This is the middle section of a small servo motor's body. It holds the stator, takes its 0.96 N m peak torque and carries its heat at about 110 °C. Measured from the rear face and the motor axis, the steel stack is 37.06 mm across and lies from 12.2 to 47.2 mm, with a lug 2 mm wide reaching radius 19.3 at 120°. Spigots of 36.34 mm at the rear and 36.94 mm at the front, both 1.5 mm long, enter the ends, which are 53 mm apart. M3 bolts pass at (15.2, -15.2) and (-15.2, 15.2). Screw heads 7 mm across pass outside at radius 23, at 45° and 225°. Four 1.5 mm leads leave in a row on the +x side at y = -5.8, 6.2 mm from the rear. An earth terminal with an M2 screw, 2.75 mm high together, sits at (11.7, -16.4). The body must stay within a 40 mm square. We make 20,000 a year.

The stack and the screw heads leave 0.83 mm of wall at the two rounded corners. Casting draft over 53 mm would eat half of that, so the frame is an extrusion in 6063-T6, sawn and then bored. The profile brings the groove for the lug at no extra cost.

The front bore is 37 mm, 0.06 under the stack, which is shrunk in hot. The rear bore is 36.4 mm, and the 0.3 mm step between them is the stack's stop. Both are cut in one chucking, so the two spigots line up.

The two square corners hold the bolt holes, with 1.3 mm left to the bore. A 10 x 3.2 mm window passes the leads with room for a rubber grommet. The earth terminal lies in a pocket 4.5 mm deep, so its screw head ends 1.75 mm below the seam.

The model, in build123d:

```python
"""Stator frame."""

import math
from build123d import *

BODY_HALF, CORNER_R, ROUND_SHIFT = 19.5, 2.5, 0.4  # two corners are square; the other two are rounded off so that M4 heads pass
COVER_L = 33
HOUSING_L = 40
FRAME_L = 53
Z_HOUSING = COVER_L
Z_FRAME = Z_HOUSING + HOUSING_L
BOLT_AT = 15.2
BOLT_HOLE = 3.4
BOLTS = [(BOLT_AT, -BOLT_AT), (-BOLT_AT, BOLT_AT)]
PITCH = {2: 0.4, 3: 0.5, 4: 0.7}
SEAM_BEVEL = 0.2
FLANGE_W = 40
FRONT_BORE = 37
REAR_BORE = 36.4
WINDOW_Y, Z_WIRES, WINDOW_W, WINDOW_H, WINDOW_R = -5.8, 79.2, 10, 3.2, 1.3
EARTH_AT = (11.7, -16.4)
EARTH_DEPTH = 4.5
EARTH_R = 2.2
EARTH_POCKET = [EARTH_AT, BOLTS[0], (7, -10)]  # centres of its corners
EARTH_TAP = (2, 6.4, 7.2)
LUG_TURN, LUG_W, LUG_TIP, LUG_R, LUG_PLAY = 120, 2, 19.3, 0.4, 0.3  # a lug on every sheet runs in a groove of the extrusion: it clocks the stack
Z_STACK = 85.2
GUARD_R = 17.2


def polar(radius, turn):
    return radius * math.cos(math.radians(turn)), radius * math.sin(math.radians(turn))


def body_outline(half=BODY_HALF, corner=CORNER_R):
    with BuildSketch() as outline:
        with BuildLine():
            for side, start in ((1, 0), (-1, 180)):
                edge, shift = side * half, side * ROUND_SHIFT
                FilletPolyline((shift, -edge), (edge, -edge), (edge, -shift), radius=corner)
                CenterArc((-shift, -shift), half + ROUND_SHIFT, start, 90)
        make_face()
    return outline.sketch


def turned(points):
    """A solid of revolution about z from its (diameter, z) corners."""
    with BuildPart() as solid:
        with BuildSketch(Plane.XZ):
            with BuildLine():
                Polyline(*[(d / 2, z) for d, z in points], close=True)
            make_face()
        revolve(axis=Axis.Z)
    return solid.part


def tapped(thread, tap_depth, drill_depth):
    core = thread - PITCH[thread]
    return turned([(0, 0), (thread, 0), (thread, -tap_depth), (core, -tap_depth), (core, -drill_depth), (0, -drill_depth - 0.3 * core)])


def upward(points, z):
    """Places for holes that go up from a face at z."""
    return [Location((x, y, z), (180, 0, 0)) for x, y in points]


FRAME_BORE = [(FRONT_BORE + 0.4, FRAME_L), (FRONT_BORE, FRAME_L - 0.4), (FRONT_BORE, Z_STACK - Z_FRAME), (REAR_BORE, Z_STACK - Z_FRAME), (REAR_BORE, 0)]


def lug_outline(play=0):
    """The stack's lug, or with play the frame's groove; it begins inside the stator's back."""
    with BuildSketch() as lug:
        with Locations(Location(polar(LUG_TIP + play, LUG_TURN), LUG_TURN)):
            RectangleRounded(LUG_TIP + play - GUARD_R, LUG_W + play, LUG_R, align=(Align.MAX, Align.CENTER))
    return lug.sketch


with BuildPart() as frame:
    extrude(body_outline(), amount=FRAME_L)
    chamfer(frame.edges().group_by(Axis.Z)[0], SEAM_BEVEL)
    extrude(lug_outline(LUG_PLAY), amount=FRAME_L, mode=Mode.SUBTRACT)
    add(turned([(0, FRAME_L), *FRAME_BORE, (0, 0)]), mode=Mode.SUBTRACT)
    with Locations(*BOLTS):
        Hole(BOLT_HOLE / 2)
    with BuildSketch(Plane.YZ):
        with Locations((WINDOW_Y, Z_WIRES - Z_FRAME)):
            RectangleRounded(WINDOW_W, WINDOW_H, WINDOW_R)
    extrude(amount=FLANGE_W, mode=Mode.SUBTRACT)
    with BuildSketch():
        with BuildLine():
            Polyline(*EARTH_POCKET, close=True)
        make_face()
        offset(amount=EARTH_R)
    extrude(amount=EARTH_DEPTH, mode=Mode.SUBTRACT)
    with Locations(*upward([EARTH_AT], EARTH_DEPTH)):
        add(tapped(*EARTH_TAP), mode=Mode.SUBTRACT)

result = frame.part
```
